A robotic mower's drive wheel is ABS, and its axle is steel. This part sits in the middle of the wheel and carries the torque from one to the other.

Distances run outward from the wheel's inner face.
- Axle: 11.9 mm across with two flats 9 mm apart. The flats begin at 2 mm, where they leave two shoulders, and end at 27.8 mm, where an M8 thread follows.
- An M8 nut with a 16 mm washer presses on the part's outer end at 28 mm.
- The wheel is moulded round the part. A 2 mm lip of ABS over each end keeps it from sliding out, and leaves a 17 mm opening for the axle and the washer.
- Torque: 7 N m at peak, in both directions, many times an hour.
- The mean pressure on the ABS round the part should stay below 5 MPa.
- It must stay within a 24 mm circle, so that the wheel's boss keeps its wall.
- Wet grass and fertiliser all season.
- 40,000 a year.

The flats decide the material. With a little play, 7 N m bears on half of each flat: 7,000 / (2 × 2.6 mm) = 1.35 kN on 3.9 × 26 mm, a mean of 13 MPa and about twice that at the edge. ABS would creep under it, so the part is steel.

Outside it is a hexagon, 19 mm across flats. Spread over six faces 26 mm long, the same torque presses the ABS with about 2.5 MPa on average, and twice that toward the corners. Corners rounded to 1 mm spare the plastic a sharp notch.

The bore is 12.02 mm with flats 9.12 mm apart, so it slides on by hand. The part fills the length from 2 to 28 mm, and the nut clamps it against the axle's shoulders, which takes up the play.

The section is the same all along, so at 40,000 a year it is pressed from powder round a core rod and sintered, with no machining. Zinc flake keeps off rust.

The model, in CadQuery:

```python
"""Wheel hub. The wheel's nut clamps it against the ends of the axle's flats, so that the drive has no play here."""

import math
import cadquery as cq

HUB_START = 2
HUB_END = 28
HUB_HEX = 19
HUB_PLAY = 0.12
AXLE_D = 12
AXLE_FLATS = 9
AXLE_RELIEF_D = 11.9


def hub_blank():
    return (
        cq.Workplane("XY", origin=(0, 0, HUB_START))
        .transformed(rotate=(0, 0, 30))
        .polygon(6, 2 * HUB_HEX / math.sqrt(3))
        .extrude(HUB_END - HUB_START)
        .edges("|Z")
        .fillet(1)
    )


flats = (
    cq.Workplane("XY", origin=(0, 0, HUB_START))
    .rect(AXLE_FLATS + HUB_PLAY, 2 * AXLE_D)
    .extrude(HUB_END - HUB_START)
)
bore = (
    cq.Workplane("XY", origin=(0, 0, HUB_START))
    .circle((AXLE_RELIEF_D + HUB_PLAY) / 2)
    .extrude(HUB_END - HUB_START)
    .intersect(flats)
)

hub = hub_blank().cut(bore)

result = hub
```
